A walking robot stands on six of these. Each must grip smooth floors and tables, and a student should be able to replace a worn one by hand.

- It mounts under a flat metal sole, 18 × 17.6 mm and 1.5 mm thick, with a 4 mm hole in the middle. The space above the hole is open.
- The highest load is 11.6 N, when the robot walks on three legs.
- The leg leans by up to 20° from upright and changes its lean while the foot is on the floor.
- The pad must not rattle or drop off when the foot lifts.
- Dry indoor floors, up to 35 °C.
- 6,000 a year.

Because the leg's lean changes under load, the pad is a dome: it rolls on the floor where a flat pad would stand on its edge. It is 15 mm across, inside the sole's flat, and 7 mm high, with a 1 mm rim and a radius of 7.7 mm below it.

Natural rubber gives the grip, and also lets the pad hold itself without screw or glue. A 4 mm stem ends in a 6.5 mm barb, which squeezes through the hole and spreads above the sole. The barb tapers to 3 mm at its tip, so it finds the hole by hand. The neck is 1.3 mm long in a 1.5 mm sole; the 0.2 mm of stretch keeps the pad from rattling.

It is pressed in a mould that parts through the axis, so that the barb comes free.

The part in CadQuery (millimetres):

```python
"""Foot pad. A rubber dome, whose barbed stem is pushed through the sole."""

import math

import cadquery as cq

T = 1.5
PAD_D, PAD_H, PAD_RIM, PAD_STEM_D = 15, 7, 1, 4
PAD_BARB_D, PAD_BARB_H, PAD_BARB_LAND, PAD_TIP_D = 6.5, 2.6, 0.8, 3
PAD_PRELOAD = 0.2
PAD_R = (PAD_D**2 / 4 + (PAD_H - PAD_RIM) ** 2) / (2 * (PAD_H - PAD_RIM))

neck = T - PAD_PRELOAD
dome_mid = (PAD_D / 4, PAD_R - PAD_H - math.sqrt(PAD_R**2 - (PAD_D / 4) ** 2))

result = (
    cq.Workplane("XZ")
    .moveTo(0, -PAD_H)
    .lineTo(0, neck + PAD_BARB_H)
    .lineTo(PAD_TIP_D / 2, neck + PAD_BARB_H)
    .lineTo(PAD_BARB_D / 2, neck + PAD_BARB_LAND)
    .lineTo(PAD_BARB_D / 2, neck)
    .lineTo(PAD_STEM_D / 2, neck)
    .lineTo(PAD_STEM_D / 2, 0)
    .lineTo(PAD_D / 2, 0)
    .lineTo(PAD_D / 2, -PAD_RIM)
    .threePointArc(dome_mid, (0, -PAD_H))
    .close()
    .revolve(360, (0, 0, 0), (0, 1, 0))
)
```
